Each side of a small digging rover has two upright walls, 25 mm apart, with the wheel arms swinging between them. This is the outboard wall. Datum: midway between the arm pivots, x along, z up.

- Pivots at x = ±126, z = 0. A bearing ends flush with the wall's inner face: 22 mm outside, inner ring 12.5 mm. The wall backs its outer ring and leaves the inner ring and shaft free.
- Bearing housing: four M3 screws, ±13.5 mm in x and z from each pivot.
- M4 screws in 8 mm spacers: ±17.5 mm across and 66 mm above each pivot; also at x = -46, 0 and 46, at z = 3 and -13.
- Load: 515 N radially at a pivot.
- Drive cases reach down to z = -32. The wall must touch the ground before them, but stay above z = -40.
- Hands and leads touch the open edges.
- Ten a year.

Everything this wall carries lies in one plane, so a flat 3 mm sheet of 5052 does it. Laser cutting gives the outline and all holes without a tool.

The only fixings above z = 23 are those over the pivots. The plate therefore rises to z = 75 in two towers and dips to 23 between them. Its foot is at z = -34, 2 mm below the drive cases, so it lands first.

A 13.5 mm window at each pivot clears the 12.5 mm inner ring by 0.5 mm all round and still covers the outer ring. The 515 N spreads over four M3 screws, 129 N each. Six long slots and two upright ones open the web; the upright ones leave strips of 7 mm below and 6 mm above. There is also a 12 mm window 50 mm above each pivot.

The mill breaks outline, slots and windows by 0.3 mm on both faces, for hands and leads.

The part in CadQuery (millimetres):

```python
"""Outer plate, drawn lying flat: y here is the brief's z, and z = 0 is the wall's inner face."""

import cadquery as cq

CLEAR_M3, CLEAR_M4 = 3.4, 4.5
EDGE_BREAK = 0.3
PLATE_T = 3
PLATE_HALF, PLATE_BOTTOM, TOWER_TOP = 162, -34, 75
DIP_HALF, DIP_TOP = 98, 23
PLATE_CORNER_R, PLATE_FOOT_R = 10, 6
PIVOT_X, PIVOT_WINDOW_D, MOTOR_WINDOW_D = 126, 13.5, 12
TOWER_SCREW_X, TOWER_SCREW_Z = 17.5, 66  # from the pivot
WEB_Z = -5  # middle of the slots and of the tie screws
VENT_X, VENT_L, VENT_W, VENT_STEP = 79, 40, 7, 15
UPRIGHT_X, UPRIGHT_L, UPRIGHT_W = 23, 44, 13
TIE_STEP, TIE_ROWS = 46, 16
ARM_MODULE = 1.25
ARM_GEAR_TEETH = 60
ARM_PINION_TEETH = 20
MOTOR_Z = ARM_MODULE * (ARM_GEAR_TEETH + ARM_PINION_TEETH) / 2
HOUSING_SCREWS = 27


def square_of(side):
    return [(side / 2 * a, side / 2 * b) for a, b in ((1, 1), (-1, -1), (1, -1), (-1, 1))]


def at_pivots(points):
    return [(hand * PIVOT_X + x, z) for hand in HANDS for x, z in points]


HANDS = (-1, 1)
TOWER_SCREWS = [(way * TOWER_SCREW_X, TOWER_SCREW_Z) for way in HANDS]
TIE_X = (-TIE_STEP, 0, TIE_STEP)
TIE_UPPER_Z, TIE_LOWER_Z = WEB_Z + TIE_ROWS / 2, WEB_Z - TIE_ROWS / 2
TIE_SCREWS = [(x, z) for z in (TIE_UPPER_Z, TIE_LOWER_Z) for x in TIE_X]
HOUSING_HOLES = square_of(HOUSING_SCREWS)
VENTS = [(hand * VENT_X, WEB_Z + row * VENT_STEP) for hand in HANDS for row in (-1, 0, 1)]

plate = (
    cq.Workplane("XY")
    .polyline(
        [
            (-PLATE_HALF, PLATE_BOTTOM),
            (PLATE_HALF, PLATE_BOTTOM),
            (PLATE_HALF, TOWER_TOP),
            (DIP_HALF, TOWER_TOP),
            (DIP_HALF, DIP_TOP),
            (-DIP_HALF, DIP_TOP),
            (-DIP_HALF, TOWER_TOP),
            (-PLATE_HALF, TOWER_TOP),
        ]
    )
    .close()
    .extrude(PLATE_T)
    .edges("|Z and (not <Y)")
    .fillet(PLATE_CORNER_R)
    .edges("|Z and <Y")
    .fillet(PLATE_FOOT_R)
)

# Slots and windows
plate = (
    plate.pushPoints([(hand * UPRIGHT_X, WEB_Z) for hand in HANDS])
    .slot2D(UPRIGHT_L, UPRIGHT_W, 90)
    .cutBlind(PLATE_T)
    .pushPoints(VENTS)
    .slot2D(VENT_L, VENT_W)
    .cutBlind(PLATE_T)
    .pushPoints(at_pivots([(0, 0)]))
    .circle(PIVOT_WINDOW_D / 2)
    .cutBlind(PLATE_T)
    .pushPoints(at_pivots([(0, MOTOR_Z)]))
    .circle(MOTOR_WINDOW_D / 2)
    .cutBlind(PLATE_T)
)

# Outline, slots and windows: the edges that a finger or a lead can meet
plate = plate.faces("|Z").edges().chamfer(EDGE_BREAK)

# Screw holes keep their sharp rims
plate = (
    plate.pushPoints(TIE_SCREWS + at_pivots(TOWER_SCREWS))
    .circle(CLEAR_M4 / 2)
    .cutBlind(PLATE_T)
    .pushPoints(at_pivots(HOUSING_HOLES))
    .circle(CLEAR_M3 / 2)
    .cutBlind(PLATE_T)
)

result = plate
```
